Inside the lamp house of a mask aligner, an ultraviolet beam runs level from its LEDs toward a mirror. One part must hold everything along that beam in line.

Datum is the beam's axis and the front face of the LEDs' heat sink. Two lens arrays stand 75 and 105 mm in front of it and a 90 mm lens at 145 mm. All of them, like the heat sink, have feet 60 mm below the axis. The heat sink is 120 mm wide and 60 mm deep; behind its first 14 mm it has upright fins, with 34 gaps of 2.5 mm that need air from below. Each foot has two M4 threads: the sink's are 60 mm apart and 6 mm behind its front face, the others 84 mm apart and 70, 100 and 140 mm in front of it.

A sheet housing round the beam is screwed on from above by two M4 screws, 144 mm apart and 40 mm in front of the sink. A cable mount needs an M3 thread in the top, 20 mm behind the sink's front face and 110 mm to the right of the axis, seen from the mirror.

The part spans two side frames, 258 mm apart and 15 mm thick. Through each come three M5 screws, 105 mm apart, the middle one 52.5 mm in front of the sink's face; they reach 10.5 mm into the part. It may reach 280 mm forward and 80 mm back. It carries about 3 kg, in air of up to 45 °C, and closes the underside of the light's path, so it must not reflect. Lamp houses needed: 40 a year.

All the optics stand on feet of equal height, so one flat plate lines them up in height. It measures 258 x 255 x 12 mm and fills the space between the side frames, which it also ties together.

The heat sink's fins stand upright, and a closed plate would block them from below. An opening of 130 x 47 mm lies under them. It leaves 42 of their 46 mm of depth open, so about nine tenths of the air's way stays free. The sink's solid foot still rests on the plate in front of it.

The thickness is set by the edges, where three M5 screws a side come in from the frames: 12 mm leaves 3.5 mm above and below each thread. It is also stiff enough. With its own weight the plate bears 48 N, and at the opening it sags 5 x 48 x 258³ / (384 x 69,000 x 29,950) = 0.005 mm.

The optics are screwed on from below. The 4.5 mm holes leave each screw 0.25 mm of play either way, so the optics are first set in line sideways against a straight bar, with spacers for their different widths, and then tightened. The plate is milled from 6061 and anodised black, as it faces the light.

The part in CadQuery (millimetres):

```python
"""Optical bench.

The origin is in the middle of the underside, 72 mm below the beam's axis; y points back, from the lenses to the heat sink.
Places from which BENCH_YM is taken are on a scale that has the heat sink's front face at 380.
"""

import cadquery as cq

PITCH = {3: 0.5, 5: 0.8}
CLEARANCE = {4: 4.5}
LAMP_INSIDE = 258
BENCH_Y = (200, 455)
BENCH_YM = sum(BENCH_Y) / 2
BENCH_T = 12


def tapped(plane, origin, points, d, reach):
    """Blind tapped holes for a screw that reaches so far: the thread runs 2 pitches further, and the core hole 2 more."""
    pitch = PITCH[d]
    thread, floor, core = reach + 2 * pitch, reach + 4 * pitch, round(d - pitch, 1)
    return (
        cq.Workplane(plane, origin=origin)
        .pushPoints(points).circle(d / 2).extrude(-thread)
        .pushPoints(points).circle(core / 2).extrude(-floor)
    )


bench = cq.Workplane("XY").box(LAMP_INSIDE, BENCH_Y[1] - BENCH_Y[0], BENCH_T, centered=(True, True, False))

# air to the fins
air = (
    cq.Workplane("XY", origin=(0, (398 + 445) / 2 - BENCH_YM, 0))
    .rect(130, 445 - 398).extrude(BENCH_T)
    .edges("|Z").fillet(10)
)
bench = bench.cut(air)

# Heat sink and optic screws, M4 from below
heat_sink_screws = [(x, 386 - BENCH_YM) for x in (-30, 30)]
optic_screws = [(x, y - BENCH_YM) for x in (-42, 42) for y in (310, 280, 240)]
clearance_holes = (
    cq.Workplane("XY")
    .pushPoints(heat_sink_screws + optic_screws)
    .circle(CLEARANCE[4] / 2).extrude(BENCH_T)
)
bench = bench.cut(clearance_holes)

# Lamp tie screws, M5 from both sides
right_ties = tapped("YZ", (LAMP_INSIDE / 2, 0, BENCH_T / 2), [(y, 0) for y in (-105, 0, 105)], 5, 10.5)
bench = bench.cut(right_ties).cut(right_ties.mirror("YZ"))

# Tie mount screw, M3 from above
bench = bench.cut(tapped("XY", (0, 0, BENCH_T), [(110, 400 - BENCH_YM)], 3, 6))

# Light housing screws, M4 tapped through
light_tail_holes = (
    cq.Workplane("XY")
    .pushPoints([(x, 340 - BENCH_YM) for x in (-72, 72)])
    .circle(4 / 2).extrude(BENCH_T)
)
bench = bench.cut(light_tail_holes)

result = bench
```
